We need 1,000 covers a year for the outer half of a robot's right forearm. Measure from the elbow axis in the arm's middle plane: x outward, y back, z up. A metal cheek beside the elbow has its outer face at x = 31 and is 6 mm thick, with 6.2 mm holes at (y, z) = (-5, -33) and (19, -31). A cable 4 mm wide runs down over that face. The upper arm lies inside the cheek, and the forearm folds forward against it by 135°. Lower down sits a 55 mm drive, upright, 12 mm behind the elbow axis. The inner half meets this one at x = 0. Below, the wrist's cuff reaches up to z = -112.1 and turns freely. Students will bump into the arm.

I mould the cover in PC-ABS, 2.4 mm thick, and paint it. The tool opens outward along x, and front and back lean by about 1.2° for it.

At the drive the forearm is a closed tube, so the shell there reaches in to the middle plane, less 0.125 mm for the seam. Beside the elbow it can't, because the upper arm needs that room. Everything inside x = 31.3 is cut away above a line that lies at z = -37 in front and rises to about -19.5 at the back. It is lower in front because the arm folds that way. Only the outer flank carries on upward, to about z = 30, and hides the cheek.

The flank is 40 mm out at the elbow, so its inner face is at 37.6 mm. That leaves 6.6 mm over the cheek for the cable. Two hollow posts cross the gap, each with a bonded stud that snaps into the cheek. The lower edge is at z = -110.6 by the seam and sinks with the draft to about -111.3 at the outside, which leaves 0.8 mm above the cuff.

The model, in build123d:

```python
"""Right forearm outer. The origin is on the elbow axis, in the arm's middle plane; outward is -x here."""

import math
from functools import cache
from build123d import *

def pair(*points):
    """The points, and their mirror images across the second axis."""
    return [*points, *[(-p[0], *p[1:]) for p in points[::-1] if p[0]]]


STUD_POST = 9
STUD_FLANGE, STUD_TAIL = 0.8, (5, 2.5)  # it is a bought part, bonded into a post
DRAFT = math.tan(math.radians(1))
RIB_DRAFT = 0.6 * DRAFT
ARM_WEB = 2.5
ARM_STUDS = {-1: [(-3, -23), (-3, -43)], 1: [(-3, -33), (6, -43)]}  # inner and outer shell, (y, z)
ELBOW_CHEEK = (25, 31)
ELBOW_TAB = (-25, -21)
FORE_STUDS = {-1: [(5, -46), (19, -46)], 1: [(-5, -33), (19, -31)]}
WALL = 2.4  # most covers
SEAM = 0.25  # the gap between the two halves; each stands back from the middle plane by half of it
FORE_ROWS = [(-111.4, 39, -26, 50, 2.5, 2.5, 12), (-90, 40, -27, 53, 2.3, 2.3, 12), (-68, 40, -25, 54, 2.6, 2.4, 13),
             (-50, 40, -19, 53, 3.6, 2.7, 14), (-36, 40, -16, 50, 5, 3.2, 12), (-18, 40, -24, 44, 5, 4, 7), (0, 40, -30, 37, 5, 5, 2),
             (17, 39, -26, 28, 5, 5, 0), (30, 36, -10, 10, 5, 5, 0)]
TOP, SIDE, FRONT = Plane.XY, Plane.YZ, Plane.XZ
ADD, CUT, KEEP = Mode.ADD, Mode.SUBTRACT, Mode.INTERSECT


def polar(radius, *angles):
    return [(radius * math.cos(math.radians(a)), radius * math.sin(math.radians(a))) for a in angles]


def outline(*corners):
    """A polygon (u, v, radius) with rounded corners."""
    points = [Vector(c[0], c[1]) for c in corners]
    spans = []
    for k, corner in enumerate(corners):
        here, radius = points[k], corner[2] if len(corner) > 2 else 0
        back, on = (points[k - 1] - here).normalized(), (points[(k + 1) % len(points)] - here).normalized()
        half = math.radians(back.get_angle(on)) / 2
        leg = radius / math.tan(half)
        crown = here + (back + on).normalized() * (radius / math.sin(half) - radius) if radius else None
        spans.append((here + back * leg, crown, here + on * leg))
    edges = []
    for k, (start, crown, end) in enumerate(spans):
        if (start - spans[k - 1][2]).length > 1e-6:
            edges.append(Edge.make_line(spans[k - 1][2], start))
        if crown is not None:
            edges.append(Edge.make_three_point_arc(start, crown, end))
    return Face(Wire(edges))


def rect(u0, u1, v0, v1, radius=0):
    return outline((u0, v0, radius), (u1, v0, radius), (u1, v1, radius), (u0, v1, radius))


def prisms(plane, sketches, start, end):
    """Sketches drawn out from start to end along x, y or z, or along the normal of any other plane."""
    way = -1 if plane is FRONT else 1
    sketches = sketches if isinstance(sketches, list) else [sketches]
    return [Solid.extrude(plane.offset(way * start) * s, plane.z_dir * way * (end - start)) for s in sketches]


def pad(plane, sketches, start, end, mode=ADD):
    add(prisms(plane, sketches, start, end), mode=mode)


def spun(profile):
    """The solid of a half section (radius, z) about z."""
    return Solid.revolve(FRONT * outline(*profile), 360, Axis.Z)


def spots(plane, points, level, way):
    """A place at each point of the face at that level; its z leaves the face, against the drill's way (1 or -1)."""
    sign = -1 if plane is FRONT else 1
    return [Plane(plane.from_local_coords((u, v, sign * level)), plane.x_dir, plane.z_dir * -sign * way).location for u, v in points]


def smooth(rows, count=240):
    """Many rows on curves that pass through the given ones and never overshoot them."""
    steps = [math.hypot(b[0] - a[0], max(abs(v - u) for u, v in zip(a[1:4], b[1:4]))) for a, b in zip(rows, rows[1:])]
    rates = [[(v - u) / h for u, v in zip(a, b)] for a, b, h in zip(rows, rows[1:], steps)]
    bends = [[2 * p * q / (p + q) if p * q > 0 else 0 for p, q in zip(a, b)] for a, b in zip(rates, rates[1:])]
    slopes, dense = [rates[0], *bends, rates[-1]], []
    for i in range(count + 1):
        run, k = i * sum(steps) / count, 0
        while k < len(steps) - 1 and run > steps[k]:
            run, k = run - steps[k], k + 1
        t, h = run / steps[k], steps[k]
        dense.append([(1 + 2 * t) * (1 - t) ** 2 * a + t * (1 - t) ** 2 * h * p + t * t * (3 - 2 * t) * b + t * t * (t - 1) * h * q
                      for a, b, p, q in zip(rows[k], rows[k + 1], slopes[k], slopes[k + 1])])
    return dense


def ring_through(points):
    return Wire([Edge.make_spline(points, periodic=True, parameters=list(range(len(points) + 1)))])


def section(z, half, front, back, full_front, full_back, widest, lean=0.0, draft=(0, 0), count=28, relief=Vector):
    """lean: the slope at which it rises toward the back. relief moves each of its points."""
    points = []
    for c, s in polar(1, *[(k + count / 8) * 360 / count for k in range(count)]):
        full, depth = (full_back, back - widest) if s > 0 else (full_front, widest - front)
        reach = (abs(c) ** full + abs(s) ** full) ** (-1 / full)
        x, y = half * c * reach, depth * s * reach
        x, y = x * (1 - draft[0] * abs(y) / half), widest + y * (1 - draft[1] * abs(x) / depth)
        points.append(relief(x, y, z + lean * y))
    return ring_through(points)


def body(rows, wall=0.0, shut=(False, False), at=TOP, count=16, draft=(0, 0), relief=Vector, around=28):
    """The smooth solid through rows. With a wall: the room inside, which runs out past an end that isn't shut. draft: of its sides, and of its front and back."""
    dense = smooth(rows)
    low, high = dense[0][0] + wall * shut[0], dense[-1][0] - wall * shut[1]
    inside = [r for r in dense if low - 1e-6 <= r[0] <= high + 1e-6] if wall > 0 else dense
    wires = []
    for k in range(count + 1):
        row = list(inside[round(k * (len(inside) - 1) / count)])
        if wall:
            near = [(r, math.copysign(math.sqrt(wall ** 2 - (r[0] - row[0]) ** 2), wall)) for r in dense if abs(r[0] - row[0]) < abs(wall)]
            least, most = (min, max) if wall > 0 else (max, min)
            row[1:4] = least(r[1] - w for r, w in near), most(r[2] + w for r, w in near), least(r[3] - w for r, w in near)
        if wall > 0 and k in (0, count):  # a shut end stands back by the wall; an open one runs out
            row[0] = (low - (not shut[0]), high + (not shut[1]))[k > 0]
        wires.append(at * section(*row, draft=draft, count=around, relief=relief))
    return Solid.make_loft(wires)


FAR = 400  # well outside any piece


def frustum(plane, low, start, high, end):
    way = -1 if plane is FRONT else 1
    return Solid.make_loft([(plane.offset(way * level) * s).outer_wire() for s, level in ((low, start), (high, end))], ruled=True)


def half(plane, way, start=SEAM):
    """Keeps what lies on one side of a seam."""
    pad(plane, rect(-FAR, FAR, -FAR, FAR), way * start, way * FAR, KEEP)


def posts(places, reach):
    """A cover's hollow posts, each with the seat of a snap stud."""
    bore, seat_top, outside, long = STUD_TAIL[0] / 2, STUD_FLANGE + STUD_TAIL[1], STUD_POST / 2 - 0.4, 70
    post = spun([(bore, STUD_FLANGE), (outside, STUD_FLANGE), (outside + RIB_DRAFT * long, long), (bore - RIB_DRAFT * long, long), (bore, seat_top)])
    add([(p * post) & reach for p in places])


def tapered(plane, shape, start, end, lean=DRAFT):
    """A sketch drawn out from start to end; shape(by) gives it grown by the draft on its way."""
    return frustum(plane, shape(0), start, shape(lean * abs(end - start)), end)


def roof(level, way, lean=DRAFT, seam=FRONT):
    """All that lies above (way 1) or below a level at the seam's plane, from which it leans away to both sides by the draft."""
    return prisms(SIDE if seam is FRONT else FRONT, outline((0, level), *pair((150, level - way * 150 * lean), (150, level + way * 160))), -150, 150)[0]


def drafted(plane, sketch, start, end, lean):
    """Cuts a sketch along a mould's pull; on its way the cut rises (lean 1) or sinks (-1) by the draft."""
    way = -1 if plane is FRONT else 1
    add(Solid.extrude(plane.offset(way * start) * sketch, plane.z_dir * way * (end - start) + Vector(0, 0, lean * DRAFT * abs(end - start))), mode=CUT)


def arm_posts(limb, side, way):
    face = ARM_WEB if limb == "upper arm" else ELBOW_CHEEK[1] if way > 0 else -ELBOW_TAB[0]
    return spots(SIDE, (ARM_STUDS if limb == "upper arm" else FORE_STUDS)[way], side * way * face, -side * way)


@cache
def forearm_body(wall=0.0):
    return body(FORE_ROWS, wall, (False, True), draft=(0, 1.2 * DRAFT)) - roof(FORE_ROWS[-1][0] - wall - 0.1, 1, seam=SIDE)


side = -1
way = 1

x = side * way
with BuildPart() as part:
    add(forearm_body() - forearm_body(WALL))
    half(SIDE, x, SEAM / 2)
    gap = lambda by: Pos(0, -by) * outline((-60, -37), (4, -37), (29, -21), (60, -17), (60, 60), (-60, 60))
    add(tapered(SIDE, gap, x * 31.3, -x), mode=CUT)
    if way < 0:
        add(tapered(SIDE, lambda by: Pos(0, -by) * outline((-60, -36.5), (-10, -36.5), (-1, -4, 4), (28, -19), (60, -16), (60, 60), (-60, 60)), x * 45, -x), mode=CUT)
    drafted(SIDE, rect(-60, 60, -130, FORE_ROWS[0][0] + 0.8), 0, x * 44, -1)
    posts(arm_posts("forearm", side, way), forearm_body(WALL / 2))

result = part.part
```
